A radio inside a closed aluminium housing must be heard outside. The housing's cover has an opening for it, and this part closes that opening against sprayed coolant.

Datum: the opening's axis at the cover's outer face; +x points away from the machine's spindle.
- Opening: 25 mm across and 4 deep, then 14 mm across through to 11 deep
- Threads in the 4 mm step: M2.5 on a 20.5 mm circle at −90, 0 and 90°, for cap screws 5 long with heads 4.5 across and 2.5 high
- A ring turns 0.5 mm above the cover's face at up to 8,000 rpm and covers the opening beyond x = −8; nothing may stand proud.
- Inside pressure up to 0.2 bar, about 3 N on the opening
- 20 a year

Radio waves need a window that doesn't conduct, and coolant mustn't get past it. Acetal does both and turns cleanly from bar.

The plate is 24.8 across and 4 thick, so it lies flush in its recess under the turning ring. A 13.9 mm spigot fills the bore to its inner face. It has a groove with an 11.7 root for an O-ring of 1.5 cord; the 1.15 left to the bore squeezes the cord by 23%.

Three notches, 2.5 deep and open to the rim, sink the screw heads flush and leave 1.5 mm of plate beneath them. That is ample for 3 N. The fourth quarter has no screw, because it lies under the ring.

Holes and notches stand on a 20 mm circle. On the cover's 20.5 mm circle a 4.5 head reaches 12.5 from the axis, just to the recess's wall, and a knurled one, up to 4.68 across, fouls it by 0.09; on 20 mm a knurled head is 0.16 clear. The cover's designer is asked to move the three threads in to the same 20 mm circle, each 0.25 nearer the axis. Without that the screws don't fit, for their 2.7 holes give only 0.1 to a side. A 0.5 chamfer at the plate's lower edge clears the recess corner, and one at the spigot's end leads it in.

The part in build123d (millimetres):

```python
"""Hatch. The radio's window."""

import math
from build123d import *

GLUE = 0.1
LEAD = 0.5
GROOVE_W = 2
GROOVE_H = 1.15
COVER_BACK = -11
HATCH_D = 25
HATCH_PLAY = 0.2
HATCH_CIRCLE, HATCH_NOTCH, HATCH_SCREW, HATCH_ANGLES = 20, 5.2, (2.5, 5), (-90, 0, 90)  # knurled heads clear the recess's wall
HATCH_T = 4
WINDOW_D = 14
HATCH_GROOVE = -7.5
BOARD_HOLE = {2.5: 2.7, 3: 3.2}


def polar(radius, angle, across=0.0):
    """x and y of a point at this radius and angle, moved square to the radius by across."""
    c, s = math.cos(math.radians(angle)), math.sin(math.radians(angle))
    return radius * c - across * s, radius * s + across * c


def half_section(*corners):
    """The sketch to revolve about z. A corner is (diameter, z), (diameter, z, chamfer) or (diameter, z, 0, radius)."""
    with BuildSketch(Plane.XZ) as sketch:
        Polygon(*[(d / 2, z) for d, z, *_ in corners], align=None)
        for d, z, *edge in corners:
            corner = sketch.vertices().sort_by_distance((d / 2, z, 0))[0]
            if len(edge) == 1:
                chamfer(corner, edge[0])
            elif edge:
                fillet(corner, edge[1])
    return sketch.sketch


def groove(d, root, middle, width):
    """Corners of a square groove, from the front to the back."""
    return (d, middle + width / 2), (root, middle + width / 2), (root, middle - width / 2), (d, middle - width / 2)


def rim_notches(circle, angles, width):
    """Recesses for screw heads, open to the rim."""
    with BuildSketch() as sketch:
        for angle in angles:
            with Locations(Rot(0, 0, angle) * Pos(circle / 2 + width / 2, 0)):
                SlotCenterToCenter(width, width)
    return sketch.sketch


def hatch_section():
    d, spigot = HATCH_D - HATCH_PLAY, WINDOW_D - GLUE
    return half_section((0, 0), (d, 0), (d, -HATCH_T, LEAD), (spigot, -HATCH_T),
                        *groove(spigot, WINDOW_D - 2 * GROOVE_H, HATCH_GROOVE, GROOVE_W), (spigot, COVER_BACK, LEAD), (0, COVER_BACK))


with BuildPart() as hatch:
    revolve(hatch_section(), Axis.Z)
    extrude(rim_notches(HATCH_CIRCLE, HATCH_ANGLES, HATCH_NOTCH), -HATCH_SCREW[0], mode=Mode.SUBTRACT)
    with Locations(*[polar(HATCH_CIRCLE / 2, a) for a in HATCH_ANGLES]):
        Hole(BOARD_HOLE[HATCH_SCREW[0]] / 2)

result = hatch.part
```
